We need the hand screw that holds a clockwise propeller on its motor, tightened in gloves and never with a tool. Take the top of the propeller's clamping plate as datum; a 4.1 mm hole runs down through plate, propeller and seat. The hub's M4 x 0.7 thread begins 15.2 mm below and ends at 21.7 mm. A propeller whose drive dog has missed the hub's slot stands 5.5 mm high, and then the screw must not catch. Four screw heads, 3.8 mm across and 2 mm high, sit on the plate on a 12 mm circle. The screw holds 30 N of lift, must not loosen through vibration or changes of rotor speed, and 600 are made a year.

The thread's hand comes first. When a clockwise rotor speeds up, the screw lags behind it, which turns it anticlockwise on the hub. A left-hand thread tightens that way. When the rotor slows, the screw runs ahead, which loosens that thread. Against this and against vibration, a nylon pellet sits in a 1.6 mm cross hole near the tip and rubs in the thread. The nylon wears with use: a screw that runs into the hub without drag needs a new pellet before it flies.

The stem reaches 20.2 mm below the plate, so 5 mm of thread engages. With the propeller 5.5 mm high, the tip stops 0.5 mm short of the hub's thread, and a badly seated propeller shows itself at once. Once the dog is more than 0.5 mm into its slot, the screw catches and draws the propeller home.

I turn it from 7075-T6 and mill the head. A 6 mm post bears on the plate, 1.1 mm clear of the four screw heads, and lifts the grip 8 mm so that fingers get under it. The grip is a four-armed star, 17 mm across and 2.5 mm thick, which gives a glove something to push on.

A relief of 3.1 mm ends the thread. There the full 30 N is only 4 MPa. Tightening loads it more: a firm 0.5 N m by hand pulls with about 625 N, and with the twist that makes some 170 MPa, a third of the alloy's yield strength of 500 MPa. Black anodising marks the clockwise hand.

CAD program (build123d, mm):

```python
"""Black star screw. z runs upward, and the top of the clamping plate is at z = 46."""

from build123d import *

UP = (Align.CENTER, Align.CENTER, Align.MIN)
PROP_SEAT_Z = 41
PROP_HUB_T = 3.5
CAP_PLATE_Z = PROP_SEAT_Z + PROP_HUB_T
CAP_PLATE_T = 1.5
POST_Z = CAP_PLATE_Z + CAP_PLATE_T
STAR_D, STAR_Z, STAR_T, STAR_ARM_W, STAR_ROOT_R, STAR_TIP, POST_D = 17, 54, 2.5, 3, 2.5, 25.8, 6
STAR_OUT = [(3.1, STAR_TIP), (4, STAR_TIP + 0.45), (4, POST_Z), (POST_D, POST_Z), (POST_D, STAR_Z), (STAR_D + 0.4, STAR_Z), (STAR_D + 0.4, STAR_Z + STAR_T)]
STAR_RELIEF = (3.1, 35, 1.5)
STAR_DIMPLE_D = 2.5
STAR_DIMPLE_H = 1.5
PELLET_D, PELLET_L, PELLET_Z, PELLET_END = 1.6, 1.6, 28.3, 1.85  # a nylon pellet in the thread locks the star screw


def half_section(outside, inside=None):
    """The section of a turned piece, from its outer and inner profile."""
    inside = inside or [(0, outside[0][1]), (0, outside[-1][1])]
    with BuildSketch(Plane.XZ) as section:
        with BuildLine():
            Polyline(*[(d / 2, z) for d, z in [*outside, *reversed(inside)]], close=True)
        make_face()
    return section.sketch


def groove_section(groove, open_to):
    d, z, width = groove
    return half_section([(d, z), (d, z + width)], [(open_to, z), (open_to, z + width)])


def star_outline():
    with BuildSketch() as star:
        SlotOverall(STAR_D, STAR_ARM_W)
        SlotOverall(STAR_D, STAR_ARM_W, rotation=90)
        fillet(star.vertices().sort_by_distance((0, 0, 0))[:4], STAR_ROOT_R + 0.9)
    return star.sketch


PELLET = Location((PELLET_END - PELLET_L, 0, PELLET_Z), (0, 90, 0))

with BuildPart() as screw:
    revolve(half_section(STAR_OUT[:-2]), Axis.Z)  # M4
    revolve(groove_section(STAR_RELIEF, 5), Axis.Z, mode=Mode.SUBTRACT)
    extrude(Plane.XY.offset(STAR_Z) * star_outline(), STAR_T)
    with Locations((0, 0, STAR_Z + STAR_T)):
        Hole(STAR_DIMPLE_D / 2, STAR_DIMPLE_H)
    with Locations(PELLET):
        Cylinder(PELLET_D / 2, STAR_D / 4, align=UP, mode=Mode.SUBTRACT)

result = screw.part
```
